When someone pulls on a tube in a push-in fitting, twelve thin steel teeth pass up to 120 N outward, and this part must carry it into a glass-filled PBT socket. The socket's bore is 9.0 mm, open at 15.3 mm from the fitting's swivel axis; the teeth hang from a flat ring whose upper face is at 10.7 mm, and should be backed at their roots, 4.1 mm from the tube's axis. The part also guides a plastic release button and keeps it in: the button has an 8.0 mm sleeve, a 7.3 mm neck and a snap barb 8.05 mm across, with its catching face at 11.4 mm at rest, which needs 0.3 mm of outward float; its cap, at 16.2 mm, moves in 0.6 mm. Production takes 100,000 a year.

The teeth would dig into resin, so a stainless 303 sleeve backs them. Its lower end, at 10.8 mm, is coned by 15° so that only the inner edge, at 4.1 mm radius, touches the teeth, right at their roots.

The outside is knurled to 9.08 mm and pressed hot into the 9 mm bore, where the resin sets round it. Some 3.5 mm of full grip gives a shear of 120 / (π × 9 × 3.5) = 1.2 MPa. A 9.8 mm flange, 0.3 mm thick, lands on the socket's mouth and fixes the depth; its top, at 15.6 mm, stops the button's cap after 0.6 mm.

The bore is 8.2 mm, which guides the button's sleeve. A lip of 7.45 mm, starting at 11.7 mm, catches the barb after its 0.3 mm of float. A 30° ramp above the lip squeezes the barb in at assembly.

The part in CadQuery (millimetres):

```python
"""Guide. Knurled outside and pressed hot into the socket, down to its flange. Its end takes the tube's pull at the teeth's roots; its lip holds the button."""

from math import radians, tan
import cadquery as cq

FINE_EDGE = 0.15  # chamfer on the bore's upper rim
RAMP_ANGLE, LEAD_ANGLE = 30, 15  # the ramp above the lip, from the axis; the end's cone, from square to it
RAMP, LEAD = tan(radians(RAMP_ANGLE)), tan(radians(LEAD_ANGLE))
SOCKET_MOUTH = 15.3
GUIDE_SEAT_D = 9
CHUCK_Z = 10.5
GUIDE_Z, GUIDE_TOP, FLANGE_D = CHUCK_Z + 0.3, SOCKET_MOUTH + 0.3, 9.8
GUIDE_D, GUIDE_BORE, GUIDE_LEAD, GUIDE_LEAD_L = GUIDE_SEAT_D + 0.08, 8.2, 0.2, 0.6
GUIDE_END_D = GUIDE_D - 2 * GUIDE_LEAD
GUIDE_END_Z = GUIDE_Z + (GUIDE_END_D - GUIDE_BORE) / 2 * LEAD  # the end is coned, so that its inner edge bears on the teeth
SLEEVE_NECK_D = 7.3
NECK_PLAY = 0.15
GUIDE_LIP_D, GUIDE_LIP_Z, GUIDE_LIP_TOP = SLEEVE_NECK_D + NECK_PLAY, 11.7, 12.2
GUIDE_RAMP_TOP = GUIDE_LIP_TOP + (GUIDE_BORE - GUIDE_LIP_D) / 2 / RAMP


def half_section(*points):
    """Half of a round piece's section, through (diameter, z) points."""
    return cq.Workplane("XZ").polyline([(d / 2, z) for d, z in points]).close()


guide = half_section(
    (GUIDE_BORE, GUIDE_Z),
    (GUIDE_END_D, GUIDE_END_Z),
    (GUIDE_D, GUIDE_Z + GUIDE_LEAD_L),
    (GUIDE_D, SOCKET_MOUTH),
    (FLANGE_D, SOCKET_MOUTH),
    (FLANGE_D, GUIDE_TOP),
    (GUIDE_BORE + 2 * FINE_EDGE, GUIDE_TOP),
    (GUIDE_BORE, GUIDE_TOP - FINE_EDGE),
    (GUIDE_BORE, GUIDE_RAMP_TOP),
    (GUIDE_LIP_D, GUIDE_LIP_TOP),
    (GUIDE_LIP_D, GUIDE_LIP_Z),
    (GUIDE_BORE, GUIDE_LIP_Z),
).revolve(360, (0, 0, 0), (0, 1, 0))

result = guide
```
